We need a bracket that ties a ball nut to the moving table of a microscope stage. Datum: the nut's axis, x toward the screw's tail, y toward the table. The nut's flange seats at x = 10; its body is 14 mm across and 12 long, its flange 27 mm, cut to 18 mm high by flats above and below, with four M3 screws on a 21 mm circle, 30° above and below the y axis. The nut must be able to centre itself before it is tightened. A buffer tube, 14 mm outside, sits round the 8 mm screw on the opposite end.

The table's edge is at y = 14 and its top face 0.5 above the axis, with M3 threads at y = 17.7, x = -15, -8 and -1, and 3 mm pins at x = -22 and 6. On the far side, y = -14, two switch strikers, 16 mm wide, screw on with M3 at x = -4.5 and 7.5 and must not turn. Floor 12 below, cover 15.8 above, cover lip at y = 21.8. The drive pushes 360 N, and at the end of travel 1,270 N from flange to buffer; 200 a year.

The push acts 17.7 mm beside the table's pins, so they set the layout. They are 28 mm apart: 360 x 17.7 / 28 = 228 N one way and 180 N the other, 290 N on each pin.

I mill the bracket from 6061-T6 as a block 20 mm long and 19 high with a 6 mm lug over the table's edge. The lug is offset 8 mm toward the motor and ends level with the flange's seat, so it stays clear of the flange. It stops at y = 21, inside the cover's lip.

The nut lies in a 14.5 mm bore, 0.25 mm clear all round, and can settle on the screw's axis before its flange is tightened. The buffer presses into a 13.8 mm seat in the other end, whose 71 mm² shoulder takes the 1,270 N at 18 MPa; a 10 mm passage joins the two.

On the strikers' side a ledge stands out 0.8 mm, 8 mm below the axis. The strikers rest on it and cannot turn.

CAD program (build123d, mm):

```python
"""X nut bracket. Its lug is dowelled and screwed onto the table's edge"""

import math
from build123d import *

LEAD_IN = 0.5
TOP_Z, TOP_T = 52, 10.5  # underside, thickness
INSERT_D = 5
PITCH = {2: 0.4, 2.5: 0.45, 3: 0.5, 4: 0.7, INSERT_D: 0.5}
CORE = {d: round(d - pitch, 2) for d, pitch in PITCH.items()}
CLEAR = {2: 2.4, 2.5: 2.9, 3: 3.4, 4: 4.5}
DOWEL_FREE = 3.03
X_SCREW_Z = 62
NUT_PCD = 21
NUT_HOLES = [(NUT_PCD / 2 * math.cos(math.radians(a)), NUT_PCD / 2 * math.sin(math.radians(a))) for a in (30, 150, 210, 330)]
BRACKET_L, BRACKET_H, BRACKET_IN, BRACKET_OUT = 20, 19, 13.5, 14
BRACKET_BORE, BRACKET_SEAT, SCREW_PASSAGE, NUT_TAP = 14.5, 13, 10, 7
LUG_L, LUG_END, LUG_Z, LUG_T, LUG_Y, LUG_PITCH = 36, 21, TOP_Z + TOP_T - X_SCREW_Z, 6, 17.7, 7
LUG_X = (BRACKET_L - LUG_L) / 2  # the lug reaches toward the motor, away from the nut's flange
LUG_HOLES, LUG_DOWELS = ([(LUG_X + LUG_PITCH * k, LUG_Y) for k in places] for places in ((-1, 0, 1), (-2, 2)))
STRIKER_W = 16
STRIKER_SCREWS = {-1: -4.5, 1: 7.5}
STRIKER_TAP = 4
STRIKER_LEDGE = 0.8
PAD_SEAT_D = 13.8
PAD_SEAT = 4
WINDOW_R = 5
ABOVE = (0, 0, 1)
LEFT = (-1, 0, 0)
RIGHT = (1, 0, 0)
DOWN = (Align.CENTER, Align.CENTER, Align.MAX)


def facing(point, way):
    """A place whose Z points along way: out of a hole's mouth, or from a screw's shank to its head."""
    return Location(Plane(point, z_dir=way))


def at_height(points, z, way=ABOVE):
    return [facing((x, y, z), way) for x, y in points]


def across(points, x, way):
    return [facing((x, y, z), (way, 0, 0)) for y, z in points]


def span(x0, x1, y0, y1, radius=0, mode=Mode.ADD):
    """A rectangle of the open sketch, by its sides."""
    with Locations(((x0 + x1) / 2, (y0 + y1) / 2)):
        if radius:
            RectangleRounded(abs(x1 - x0), abs(y1 - y0), radius, mode=mode)
        else:
            Rectangle(abs(x1 - x0), abs(y1 - y0), mode=mode)


def round_corners(sketch, corners, radius):
    fillet([v for v in sketch.vertices() if any(math.dist((v.X, v.Y), c) < 0.01 for c in corners)], radius)


def drilled(places, d, depth):
    with Locations(*places):
        Cylinder(d / 2, depth, align=DOWN, mode=Mode.SUBTRACT)


def core_depth(size, depth):
    """How deep the tap drill goes for a blind thread."""
    return round(depth + 1.6 * PITCH[size], 1)


def tapped(places, size, depth):
    """Blind threads, with the tap drill's hole below them."""
    drilled(places, size, depth)
    drilled(places, CORE[size], core_depth(size, depth))


def seat(place, d, depth):
    """A bore with a lead-in."""
    drilled([place], d, depth)
    with Locations(place):
        Cone(d / 2, d / 2 + LEAD_IN, LEAD_IN, align=DOWN, mode=Mode.SUBTRACT)


def striker_holes(outer):
    return [facing((x, outer * BRACKET_OUT, 0), (0, outer, 0)) for x in STRIKER_SCREWS.values()]


def nut_seat(outer, bottom):
    """The ledge that the strikers slide on, the bores for nut and buffer, and the threads."""
    with BuildSketch(Plane.XY.offset(bottom)) as ledge:
        span(-BRACKET_L / 2, BRACKET_L / 2, 0, outer * (BRACKET_OUT + STRIKER_LEDGE))
    extrude(ledge.sketch, -STRIKER_W / 2 - bottom)
    mouth = facing((BRACKET_L / 2, 0, 0), RIGHT)
    seat(mouth, BRACKET_BORE, BRACKET_SEAT)
    seat(facing((-BRACKET_L / 2, 0, 0), LEFT), PAD_SEAT_D, PAD_SEAT)
    drilled([mouth], SCREW_PASSAGE, BRACKET_L)
    tapped(across(NUT_HOLES, BRACKET_L / 2, 1), 3, NUT_TAP)
    tapped(striker_holes(outer), 3, STRIKER_TAP)


with BuildPart() as bracket:
    with BuildSketch():
        span(-BRACKET_L / 2, BRACKET_L / 2, -BRACKET_OUT, BRACKET_IN)
    extrude(amount=BRACKET_H / 2, both=True)
    with BuildSketch(Plane.XY.offset(LUG_Z)) as lug:
        span(-BRACKET_L / 2, BRACKET_L / 2, 0, BRACKET_IN)
        span(LUG_X - LUG_L / 2, LUG_X + LUG_L / 2, BRACKET_IN, LUG_END)
        round_corners(lug, [(-BRACKET_L / 2, BRACKET_IN)], WINDOW_R)
    extrude(amount=LUG_T)
    nut_seat(-1, -BRACKET_H / 2)
    drilled(at_height(LUG_HOLES, LUG_Z + LUG_T), CLEAR[3], LUG_T)
    drilled(at_height(LUG_DOWELS, LUG_Z + LUG_T), DOWEL_FREE, LUG_T)

result = bracket.part
```
